- A cross pin in a robot thumb: it joins two steel side plates and is the fixed pivot of the link that curls the thumb's tip.
- Plates: 1 mm thick, with 11.2 mm between them, which this part has to keep. Their holes are 1.99 mm, reamed.
- Link: 1.5 mm thick, 2.5 mm bore, running midway between the plates and turning on the pin.
- Load: about 46 N from the link, square to the pin, in either direction.
- Outside the plates, the thumb's stays move from 6.7 mm off the middle plane, but not over this pin. The cover of the thumb's middle segment does swing over it, from about 7.4 mm off that plane.
- Dry indoor use. 1,000 a year.

One turned pin can do both jobs if it has shoulders. The middle is 2.48 mm thick and 11.2 mm long: the plates stop against its ends, which sets their distance, and the link turns on it with 0.02 mm of play.

The ends are 2.01 mm and press into the 1.99 mm holes, so there are no screws or rings. Each is 1.2 mm long, enough to pass the 1 mm plate with a 0.2 mm chamfer that leads it in. They reach 6.8 mm off the middle plane, about 0.6 mm short of the cover that swings over them.

The link pulls at mid-span. Even if the plates only support the ends, 46 × 11.2 / 4 = 129 N mm on a 2.48 mm round gives about 86 MPa. The 420 stainless carries that easily.

The part in build123d (millimetres):

```python
"""Tip link pin."""

import math
from build123d import *

AXLE_D = 2.48
STUD_D = 2.01
PIN_LEAD = 0.2
PLATE_GAP = 11.2
SIDE_T, STAY_T, STAY_FROM = 1, 1, 6.7


def peg(plane, at, d, start, end, draft=0.0):
    """A round boss or hole square to a plane, d across at start and widening by the draft toward end."""
    foot = Plane(plane.from_local_coords((*at, start)), z_dir=plane.z_dir * math.copysign(1, end - start))
    length = abs(end - start)
    if draft:
        return Solid.make_cone(d / 2, d / 2 + length * math.tan(math.radians(draft)), length, foot)
    return Solid.make_cylinder(d / 2, length, foot)


def shouldered_pin(d, shoulder, start, end):
    """A pin with a collar of the diameter d, against which two plates are pressed."""
    with BuildPart() as pin:
        add(peg(Plane.XY, (0, 0), STUD_D, start, end))
        chamfer(pin.edges().filter_by(GeomType.CIRCLE), PIN_LEAD)
        Cylinder(d / 2, 2 * shoulder)
    return pin.part


CROSS_PINS = {"stay": (STAY_FROM, STAY_FROM + STAY_T + PIN_LEAD), "tip link": (PLATE_GAP / 2, PLATE_GAP / 2 + SIDE_T + PIN_LEAD)}  # from the middle to a shoulder and to an end
kind = "tip link"

shoulder, end = CROSS_PINS[kind]

result = shouldered_pin(AXLE_D, shoulder, -end, end)
```
